Carries a guided air cylinder, with a gripper on its front, on the disc of a rotary table. Datum: swing axis and the disc's top; x to the right, y to the rear.

- Disc: 65 mm across, eight M6 threads on a 48 mm circle, the first on x. Two 4 mm dowels at radius 23, at 22.5 and 157.5 degrees from x.
- Cylinder: its right side lies at x = 44.5, from y = 35 to 115 and 27 to 105 mm up. M5 threads at y = 42 and 102, 33 and 99 up. 3 mm dowels, standing out 2.5 mm, at y = 42, 44 up, and y = 102, 88 up.
- Cylinder, gripper and part weigh about 2.7 kg, with their centres within 44.5 mm of that side. Torque at the stops: up to 3.8 N m. Thrust of the cylinder: up to 220 N along y, on the gripper's axis at x = 0, 34.5 mm up.
- An exchanged cylinder must return to within 0.1 degree.
- Turning radius at most 145 mm.
- Coolant and chips. 200 a year.

The disc is horizontal and the cylinder's side vertical, so an angle with one bend joins them. Laser-cut S235 plate, 4.76 mm thick, needs no tool at 200 a year, and nickel plating keeps coolant off. 4.76 mm is 3/16 inch; where S235 is stocked at 5 mm, that fits as well, with the extra 0.24 mm on top of the foot and on the right of the upright, away from disc and cylinder.

Even with all 2.7 kg at 44.5 mm from the upright, the 42 mm wide bend carries 1.2 N m, or 7 MPa. Twist weighs more: above the bend, the 3.8 N m at the stops puts 13 MPa of shear into the upright, and the thrust, 47 mm beside it, 10.3 N m or 35 MPa. S235 yields at about 135 MPa in shear, so even both together are safe. The thickness serves stiffness and gives the dowels a seat.

The foot takes four M6 screws and the upright four M5, in holes with 0.8 to 1 mm of play, since dowels do the locating. In each leg one dowel has a reamed hole and the other a slot that points at it: 4.04 x 5 mm in the foot, 3.04 x 4 mm in the upright. The dowels' distance may then vary, while the angle holds to about 0.05 degrees. Each pair is cut in one set-up after bending, and its sizes hold with the nickel on: a coat of 0.01 mm takes 0.02 mm off a bore, which is all the play of a reamed hole. The upright's tail ends at y = 120, on a radius of 130 mm.

The model, in build123d:

```python
"""Bracket. The origin lies on the swing axis, 57 mm below the disc's top."""

import math
from typing import NamedTuple
from build123d import *

UP = (0, 0, 1)
DOWN = (0, 0, -1)
RIGHT = (1, 0, 0)
LEFT = (-1, 0, 0)
BREAK = 0.3
PITCH = {2: 0.4, 4: 0.7, 5: 0.8, 6: 1, 8: 1.25, 10: 1.5}  # ISO metric coarse
DRILL_POINT, JIG_POINT = 140, 118


class Holes(NamedTuple):
    """Like holes in one face: drilled, reamed or tapped to d for depth, with a counterbore (d, depth) or a countersink (d)."""
    kind: str
    d: float
    depth: float
    facing: tuple
    points: list
    through: bool = False
    flat: bool = False
    counterbore: tuple = None
    sink: float = None
    sink_angle: float = 90
    fine: float = None
    jig: bool = False

    @property
    def pitch(self):
        return self.fine or PITCH[self.d]

    @property
    def drill_d(self):
        under = self.pitch if self.kind == "tap" else 0.5 if self.d > 13 else 0.2
        return self.d if self.kind == "drill" else round(self.d - under + 0.001, 1)

    @property
    def drill_depth(self):
        spare = 0 if self.through or self.jig or self.kind == "drill" else 1.5 * self.pitch + 0.2 if self.kind == "tap" else 0.6
        return self.depth + spare

    @property
    def point(self):
        return 0 if self.flat else self.drill_d / 2 / math.tan(math.radians((JIG_POINT if self.jig else DRILL_POINT) / 2))

    @property
    def mouth(self):
        top = self.counterbore[0] if self.counterbore else self.d
        return self.sink if self.sink is not None else top + 2 * BREAK if top > 2.5 else 0


class DowelSlot(NamedTuple):
    """The seat of a pair's second dowel: a slot that points at the first one's hole, so that it holds the angle and leaves their distance free."""
    hole: Holes
    at: tuple
    width: float
    length: float

    @property
    def plane(self):
        return Plane(self.at, x_dir=Vector(self.hole.points[0]) - Vector(self.at), z_dir=self.hole.facing)


def polar(radius, angle, z=0):
    return radius * math.cos(math.radians(angle)), radius * math.sin(math.radians(angle)), z


def both(size):
    return -size, size


DISC_TOP = 57
DISC_THREAD_R = 24
DISC_DOWELS = Holes("ream", 3.98, 5.5, UP, [polar(23, 90 + angle, DISC_TOP) for angle in both(67.5)])
SHEET, BEND_R = 4.76, 5  # 4.76 mm plate
SLIDE_X, SLIDE_Y, SLIDE_Z = 26.5, 35, 123
SLIDE_W = 36
UPRIGHT_X = SLIDE_X + SLIDE_W / 2
FOOT_END, FOOT_FRONT, FOOT_BACK, FOOT_CORNER = -33, -12, 30, 2
UPRIGHT_HALF, UPRIGHT_BACK, UPRIGHT_CORNER, UPRIGHT_HEEL = 40, 120, 5, 10
UPRIGHT_LOW, UPRIGHT_TOP = SLIDE_Z - UPRIGHT_HALF, SLIDE_Z + UPRIGHT_HALF
BEND_X, BEND_Z = UPRIGHT_X - BEND_R, DISC_TOP + SHEET + BEND_R
FOOT_OUTLINE = [(BEND_X, FOOT_BACK), (FOOT_END + FOOT_CORNER, FOOT_BACK), (FOOT_END, FOOT_BACK - FOOT_CORNER), (FOOT_END, FOOT_FRONT + FOOT_CORNER),
                (FOOT_END + FOOT_CORNER, FOOT_FRONT), (BEND_X, FOOT_FRONT)]
UPRIGHT_OUTLINE = [(FOOT_FRONT, BEND_Z), (FOOT_FRONT, UPRIGHT_TOP - UPRIGHT_CORNER), (FOOT_FRONT + UPRIGHT_CORNER, UPRIGHT_TOP), (UPRIGHT_BACK - UPRIGHT_CORNER, UPRIGHT_TOP),
                   (UPRIGHT_BACK, UPRIGHT_TOP - UPRIGHT_CORNER), (UPRIGHT_BACK, UPRIGHT_LOW + UPRIGHT_HEEL), (UPRIGHT_BACK - UPRIGHT_HEEL, UPRIGHT_LOW),
                   (FOOT_BACK + UPRIGHT_CORNER, UPRIGHT_LOW), (FOOT_BACK, UPRIGHT_LOW - UPRIGHT_CORNER), (FOOT_BACK, BEND_Z)]
SLIDE_SCREWS = [(y, z) for y in (7, 67) for z in both(33)]
SLIDE_PINS = [(7, -22), (67, 22)]
FOOT_HOLES = Holes("drill", 7, SHEET, UP, [polar(DISC_THREAD_R, a, DISC_TOP + SHEET) for a in (0, 45, 135, 180)], through=True, sink=0)
FOOT_DOWEL = Holes("ream", 4.02, SHEET, DOWN, DISC_DOWELS.points[:1], through=True)
FOOT_SLOT = DowelSlot(FOOT_DOWEL, DISC_DOWELS.points[1], 4.04, 5)
UPRIGHT_HOLES = Holes("drill", 5.8, SHEET, RIGHT, [(UPRIGHT_X + SHEET, SLIDE_Y + y, SLIDE_Z + z) for y, z in SLIDE_SCREWS], through=True, sink=0)
UPRIGHT_PINS = [(UPRIGHT_X, SLIDE_Y + y, SLIDE_Z + z) for y, z in SLIDE_PINS]
UPRIGHT_DOWEL = Holes("ream", 3.02, 2.9, LEFT, UPRIGHT_PINS[:1], flat=True)
UPRIGHT_SLOT = DowelSlot(UPRIGHT_DOWEL, UPRIGHT_PINS[1], 3.04, 4)


def section(points):
    """A half section about z through (radius, z) points."""
    with BuildSketch(Plane.XZ) as sketch:
        with BuildLine():
            Polyline(*points, close=True)
        make_face()
    return sketch.sketch


def hole_shape(holes):
    r, pilot, mouth = holes.d / 2, holes.drill_d / 2, holes.mouth / 2
    top = holes.counterbore[0] / 2 if holes.counterbore else r
    points = [(0, 0)] + ([(mouth, 0), (top, (top - mouth) / math.tan(math.radians(holes.sink_angle / 2)))] if mouth else [(top, 0)])
    if holes.counterbore:
        points += [(top, -holes.counterbore[1]), (r, -holes.counterbore[1])]
    points.append((r, -holes.depth))
    if holes.drill_depth > holes.depth:
        points += [(pilot, -holes.depth), (pilot, -holes.drill_depth)]
    with BuildPart() as shape:
        revolve(section(points + [(0, -holes.drill_depth - (0 if holes.through else holes.point))]), Axis.Z)
    return shape.part


def mouths(holes, below=0):
    """Places at the holes' mouths, or so far below them, with z pointing out."""
    return [Plane(Vector(p) - Vector(holes.facing) * below, z_dir=holes.facing).location for p in holes.points]


def drill(*sets):
    for holes in sets:
        shape = hole_shape(holes)
        with Locations(*mouths(holes)):
            add(shape, mode=Mode.SUBTRACT)


with BuildPart() as bracket:
    with BuildSketch(Plane.XY.offset(DISC_TOP)):
        Polygon(*FOOT_OUTLINE, align=None)
    extrude(amount=SHEET)
    with BuildSketch(Plane.XZ.offset(-FOOT_BACK)):
        with Locations((BEND_X, BEND_Z)):
            Circle(BEND_R + SHEET)
            Circle(BEND_R, mode=Mode.SUBTRACT)
            Rectangle(BEND_R + SHEET, BEND_R + SHEET, align=(Align.MIN, Align.MAX), mode=Mode.INTERSECT)
    extrude(amount=FOOT_BACK - FOOT_FRONT)
    with BuildSketch(Plane.YZ.offset(UPRIGHT_X)):
        Polygon(*UPRIGHT_OUTLINE[::-1], align=None)
    extrude(amount=SHEET)
    drill(FOOT_HOLES, FOOT_DOWEL, UPRIGHT_HOLES, UPRIGHT_DOWEL)
    for slot in (FOOT_SLOT, UPRIGHT_SLOT):
        with BuildSketch(slot.plane):
            SlotOverall(slot.length, slot.width)
        extrude(amount=-slot.hole.depth, mode=Mode.SUBTRACT)
        chamfer(bracket.edges(Select.LAST).group_by(Axis(slot.at, slot.hole.facing))[-1], BREAK)

result = bracket.part
```
